Two sheet-metal side frames carry the load deck of a delivery robot. At each end of the frames, one of these parts joins their uprights so that the bin above can't sway sideways.

- Datum: the robot's middle plane and the floor.
- The uprights offer flat faces in one plane, from 222 to 241 to each side. Each has two M5 clinch nuts at 230, at heights of 410 and 464.
- The deck's underside is at 485.
- Between the uprights, cables pass at heights up to 441; keep clear below that, out to 190 each side.
- Wiring looms need places to be tied along it.
- A 200 N sideways push on the bin gives 50 N on each of four uprights, which stand on the floor pan at 104.
- Indoors, 400 a year.

Sway bends the corners between brace and uprights, so what counts is a stiff joint at each end. Taking the uprights' joints with pan and deck as hinges, 50 N acts over the 381 mm between them: 19 N m per corner. The two screws, 54 apart, take that with about 350 N each.

The brace is therefore 75 deep at its ends and only 30 in the middle, from 445 to 475, where the cables pass beneath. Sloping edges between 195 and 220 join the two depths. Where the slim part starts, 16 N m on a 2 x 30 section gives about 54 MPa, well within DC01.

All forces lie in its plane, so a flat 2 mm blank is enough. It is laser cut without a bend and zinc plated. Six 5.5 mm holes at 60 mm pitch, on the bar's middle line where bending stress is least, take the loom ties. All corners are R4.

The model, in FreeCAD:

```python
"""Cross brace. Joins the side frames' uprights against sway; the looms are tied to the holes in its bar.

Drawn flat: x runs to the side from the robot's middle plane, y is the height over the floor, and z the thickness.
"""

import FreeCAD as App
import Part
from FreeCAD import Vector

SHEET_T = 2
BRACE_TOP, BRACE_BAR, BRACE_END, BRACE_HALF, BRACE_GUSSET = 475, 30, 75, 240, (195, 220)  # depths in the middle and at the ends; x at which it deepens
BRACE_SCREWS, LOOM_PITCH = [(y, z) for y in (-230, 230) for z in (410, 464)], 60
CLEAR = {3: 3.4, 4: 4.5, 5: 5.5, 6: 6.6, 8: 9}

half = [(BRACE_GUSSET[0], BRACE_TOP - BRACE_BAR), (BRACE_GUSSET[1], BRACE_TOP - BRACE_END), (BRACE_HALF, BRACE_TOP - BRACE_END), (BRACE_HALF, BRACE_TOP)]
points = [Vector(y, z, 0) for y, z in half + [(-y, z) for y, z in half[::-1]]]
outline = Part.Face(Part.makePolygon(points + points[:1]))
brace = outline.extrude(Vector(0, 0, SHEET_T))
corners = [e for e in brace.Edges if abs(e.CenterOfMass.z - SHEET_T / 2) < 1e-4]
brace = brace.makeFillet(4, corners)

looms = [((i - 2.5) * LOOM_PITCH, BRACE_TOP - BRACE_BAR / 2) for i in range(6)]
for y, z in BRACE_SCREWS + looms:
    brace = brace.cut(Part.makeCylinder(CLEAR[5] / 2, SHEET_T + 2, Vector(y, z, -1)))

result = brace
Part.show(result)
```
